Design the removable surface on which dirty parts lie in a parts washer. It rests on two ledges along the tank walls. The walls are 513.6 mm apart and the ledges' inner edges 413.6 mm. Upturned stops on the ledges are 860 mm apart.

Cleaner stands up to 9.5 mm above the ledges, and parts must lie clear of it. About 10 L/min is poured on and must drain through. The tank's mouth is only 450 mm wide, so the shelf goes in tilted, at about 25 degrees. Leave at least 130 mm of tank open at one end for reaching the filter.

The load is 400 N. Two stiffening bars, each 50 mm wide, will be spot welded across the underside, 240 mm apart. Yearly need: 4,000.

A plate lying on the ledges would be under the liquid, so the shelf is a tray turned upside down. Its 15 mm edges stand on the ledges and hold the underside of the 1.5 mm plate 13.5 mm up, 4 mm above the cleaner. It is laser cut and folded from DC01, then powder coated.

At 472 mm wide it keeps at least 8 mm on each ledge when pushed against a wall. Tilted 25 degrees it measures 434 mm across and passes the 450 mm mouth. A length of 700 mm leaves 160 mm between the stops for the open end.

Seventy 6 mm holes drain it. Their rows are 60 mm apart, which leaves 54 mm strips for the bars.

Two bars are not enough, for the ends beyond them are weak: the edge there yields at about 130 N in mid-span between the ledges (140 MPa x 95 mm³ x 4 / 413.6 mm). Parts may be laid there too, and with two bars the ends would miss the 400 N load by about 270 N. The bars' designer is therefore asked for four of the same bars per shelf, 16,000 a year. The second pair is spot welded under the ends, centred 310 mm either side of the middle, where 74 mm of flat plate is kept free between the last holes and the edge. With the plate above it a bar has about 420 mm³, so 400 N in mid-span gives 112 MPa even over the full 472 mm.

The model, in CadQuery:

```python
"""Work shelf, drawn upside down: the face that carries the parts is at z = 0 and the edges point up."""

import cadquery as cq

LEG_T = 1.5
WORK_L = 700
WORK_W = 472
WORK_H = 15


def fold(plane, width, height, length, t, r):
    """A length of sheet of gauge t and inside radius r, with both sides bent up."""
    a = width / 2
    outer = r + t
    return (
        cq.Workplane(plane)
        .moveTo(-a, height)
        .vLineTo(outer)
        .tangentArcPoint((outer, -outer))
        .hLineTo(a - outer)
        .tangentArcPoint((outer, outer))
        .vLineTo(height)
        .hLineTo(a - t)
        .vLineTo(outer)
        .tangentArcPoint((-r, -r))
        .hLineTo(outer - a)
        .tangentArcPoint((-r, r))
        .vLineTo(height)
        .close()
        .extrude(length / 2, both=True)
    )


def tray(width, length, height, t, r):
    """A panel with four edges folded up."""
    sides = fold("XZ", width, height, length - 2 * (r + t), t, r)
    ends = fold("YZ", length, height, width - 2 * (r + t), t, r)
    return sides.union(ends)


result = (
    tray(WORK_W, WORK_L, WORK_H, LEG_T, LEG_T)
    .faces("<Z")
    .workplane(origin=(0, 0, 0))
    .rarray(50, 60, 7, 10)  # drain holes, clear of the four bars at y = -310, -120, 120 and 310
    .hole(6)
)
```
